Design the hook that holds an instrument's lid to a sliding latch bar. Each lid has two, so 2,000 are needed a year. Heights are from the bar's underside, lengths from the lid's mounting face, and sideways sizes from the bar's edge.

- The mounting face looks forward, 13.2 to 44.7 mm up.
- Below it the hook passes a slot in the lid's floor: 3.3 mm ahead to 0.3 mm behind, 6.5 mm to the hook's side, 4.9 mm to the bar's.
- The deck's opening is larger fore and aft, but 6.3 and 4.7 mm sideways.
- The bar is 2.5 mm thick. The closing hook must push it aside, by at most 3 mm against 2.1 N; it then springs back over the hook.
- The two hooks hold 75 N. Either may have to carry it alone.
- One hook also stops the lid 1 degree past shut, on a ledge 8.4 mm down. The hinge axis is 174 mm behind the mounting face.
- The contact is greased and used every run.

The hook rubs on the bar every time the lid shuts, so wear decides the material: stainless 420, hardened to 45 HRC. It is laser-cut from 3 mm sheet, which passes the lid's slot with 0.3 mm either side, and tumbled until the working edges are smooth.

**Barb.** The stem is 5 mm wide and stands 0.3 mm from the bar's edge. The barb projects 2.5 mm, so the bar covers 2.2 mm of it. Its catch lies 0.3 mm below the bar, which lets the bar snap over freely.

**Ramp.** It rises at 60 degrees and starts 0.5 mm short of the bar's edge, so the bar always meets the slope. With friction of 0.2, pushing it aside takes 2.1 x tan(30 + 11) = 1.8 N.

**Strength.** With 75 N on one hook, acting 3.9 mm off the stem's centre, the stem sees 75 x 3.9 / 12.5 + 75 / 15 = 28 MPa.

**End.** It is flat, 5.3 mm below the bar's underside. One degree lowers it 3.1 mm, onto the ledge.

The head is 10 mm wide, with two screw holes 15 mm apart so that it can't turn.

The model, in OpenSCAD:

```openscad
// Hook. Heights are from the instrument's foot: the bar's underside is at z = 107.8.
// x and y are from the middle of the stem: the lid's mounting face is at x = 1.5, the bar's edge at y = 2.8.

$fn = 96;

SHEET = 2.5;
CLEAR = 3.4;
HOOK_T = 3;
HOOK_W = 5;
BARB = 2.5;
HOOK_RAMP = 60;
HOOK_TIP = 102.5;
HOOK_CATCH = 107.5;
LID_Z = 118.5;
CEILING = 152.5;
LID_INSIDE = LID_Z + SHEET;
HOOK_SCREW_Z = [130, 145];

// A rounded rectangle between limits.
module rect(u, v, r) {
    translate([u[0] + r, v[0] + r])
        offset(r = r)
            square([u[1] - u[0] - 2 * r, v[1] - v[0] - 2 * r]);
}

half = HOOK_W / 2;
land = HOOK_CATCH - 0.3;
toe = half + BARB - (land - HOOK_TIP) / tan(HOOK_RAMP);

rotate([90, 0, 90])
    linear_extrude(height = HOOK_T, center = true)
        difference() {
            union() {
                polygon([
                    [-half, HOOK_TIP], [toe, HOOK_TIP],
                    [half + BARB, land], [half + BARB, HOOK_CATCH],
                    [half, HOOK_CATCH],
                    [half, LID_INSIDE + 2], [-half, LID_INSIDE + 2]
                ]);
                rect([-5, 5], [LID_INSIDE + 1, CEILING - 1], 1.5);
            }
            for (z = HOOK_SCREW_Z)
                translate([0, z])
                    circle(d = CLEAR);
        }
```
